- Carries torque between a cam at the hip and a leg rod's socket, in a walking aid worn outdoors. Datum: hip axis, thigh plumb.
- Hub: 19.96 mm, on the axis. The cam is bonded to it and has three M4 threads at 16.5 mm radius: one 3 degrees forward of straight down, the others 40 degrees either side.
- Socket, 37 x 16 mm: 7.91 mm pilot 56.2 mm forward and 76.7 down; M4 screw 34.6 forward and 68.8 down.
- End stops touch two edges 14 mm off the axis, 27 mm along them. The front edge runs 13 degrees forward of plumb, the rear one 7 degrees back.
- It swings through a slot 4.2 mm high. A dirt brush hangs across it at 38 mm radius.
- 3.6 N m; low mass. The same piece must fit left and right: 4,000 a year.

Everything the arm joins lies in one plane, so a flat plate will do, and a flat plate can be turned over for the other hip. It is laser-cut from 3 mm 7075-T6, which leaves 0.6 mm on each side in the slot, and is anodised.

At the 13 mm neck the section modulus is 3 x 13² / 6 = 84.5 mm³, so 3.6 N m gives 43 MPa. The cam's torque comes through the three screws, about 73 N at each.

The hub and pilot holes, 20 and 8 mm, set the position. They are cut small and reamed in a jig, and chamfered on both faces because either may be the mating side. The screw holes are 4.5 mm clearance.

The arm fans out at the top so that its two straight flanks land flat on the stops. A 15 mm window saves mass; it ends 37.3 mm from the axis, inside the brush, so it opens no path for dirt.

CAD program (CadQuery, mm):

```python
"""Arm."""

from math import asin, atan2, cos, degrees, hypot, radians, sin
import cadquery as cq

POD_TILT = 42  # degrees by which the axis of the pod, the case that holds cam and end stops, points up and back
FLEXION, EXTENSION = 125, 35  # both stops lie beyond a hip's own range
HUB_D = 20
ARM_T, ARM_HOLE_EDGE = 3, 0.6
ARM_CORNER, ARM_REACH, ARM_HEEL = 9, 44, (0, -44.5)
ARM_ROOT_R, ARM_LUG_AT, ARM_LUG_R = 14, 32, 3  # the two flanks that meet the stops
ARM_NECK_W, ARM_NECK_ROOT, ARM_BLEND = 13, (-19, -43), 3
ARM_SCREW_R, ARM_SCREW_STEP = 16.5, 40
ARM_WINDOW_D, ARM_WINDOW = 15, (-4, -29.5)  # inside the brush
SOCKET_AT, SOCKET_SLOPE = (-36.5, -69.5), 20  # centre of its rear end
SOCKET_L = 37
SOCKET_W = 16
PILOT_D = 8
SOCKET_SCREW_AT = -2
CLEAR = {3: 3.4, 4: 4.5}


def polar(r, angle, about=(0, 0)):
    return (about[0] + r * cos(radians(angle)), about[1] + r * sin(radians(angle)))


ARM_ROOT = POD_TILT + (FLEXION - EXTENSION) / 2 - 180  # puts the arm's swing evenly about the pod's axis
ARM_SCREWS = [polar(ARM_SCREW_R, ARM_ROOT + k * ARM_SCREW_STEP) for k in (-1, 0, 1)]
ARM_FAN = 90 - (FLEXION + EXTENSION) / 2  # at each end of the swing a flank stands square to the pod's axis
SOCKET_SPAN = SOCKET_L - SOCKET_W


def tangents(circles):
    """The headings of the straights that join circles (x, y, r) in turn, each passed anticlockwise."""
    return [degrees(atan2(b[1] - a[1], b[0] - a[0]) - asin((b[2] - a[2]) / hypot(b[0] - a[0], b[1] - a[1]))) for a, b in zip(circles, circles[1:])]


def wrap(circles):
    """The plate inside a closed course round circles."""

    def on(circle, heading):
        return polar(circle[2], heading - 90, circle)

    headings = tangents(circles + circles[:2])
    rim = cq.Workplane("XY").moveTo(*on(circles[0], headings[0]))
    for circle, a, b in zip(circles[1:] + circles[:1], headings, headings[1:]):
        rim = rim.lineTo(*on(circle, a)).threePointArc(on(circle, a + (b - a) % 360 / 2), on(circle, b))
    return rim.close().extrude(ARM_T / 2, both=True)


SOCKET_PILOT, SOCKET_SCREW = (polar(run, 180 + SOCKET_SLOPE, SOCKET_AT) for run in (SOCKET_SPAN, SOCKET_SCREW_AT))


def arm_plate():
    def on_flank(way, run, r):
        heading = ARM_ROOT + way * ARM_FAN
        return (*polar(ARM_ROOT_R - r, heading + way * 90, polar(run, heading)), r)

    root = (0, 0, ARM_ROOT_R)
    plate = (
        wrap([root, on_flank(-1, ARM_REACH, ARM_CORNER), (*ARM_HEEL, ARM_CORNER)])
        .union(wrap([root, (*ARM_WINDOW, ARM_WINDOW_D / 2), on_flank(1, ARM_LUG_AT, ARM_LUG_R)]))
        .union(wrap([(*ARM_NECK_ROOT, ARM_NECK_W / 2), (*SOCKET_AT, ARM_NECK_W / 2)]))
        .union(wrap([(*SOCKET_AT, SOCKET_W / 2), (*SOCKET_PILOT, SOCKET_W / 2)]))
    )
    body = plate.val()

    def is_kink(edge):
        a, b = [face.normalAt(edge.Center()) for face in edge.ancestors(body, "Face").Faces()]
        return a.cross(b).Length > 0.01

    return plate.edges("|Z").filter(is_kink).fillet(ARM_BLEND)


def make_arm():
    """A flat plate that serves either side: the hub locates it, and three screws drive the cam."""
    arm = (
        arm_plate()
        .faces(">Z").workplane(origin=(0, 0, 0))
        .pushPoints([(0, 0)]).hole(HUB_D)
        .pushPoints([SOCKET_PILOT]).hole(PILOT_D)
    )
    rims = [edge for face in arm.faces("|Z").vals() for wire in face.innerWires() for edge in wire.Edges()]
    return (
        arm.newObject(rims).chamfer(ARM_HOLE_EDGE)
        .faces(">Z").workplane(origin=(0, 0, 0))
        .pushPoints([*ARM_SCREWS, SOCKET_SCREW]).hole(CLEAR[4])
        .pushPoints([ARM_WINDOW]).hole(ARM_WINDOW_D)
    )


result = make_arm()
```
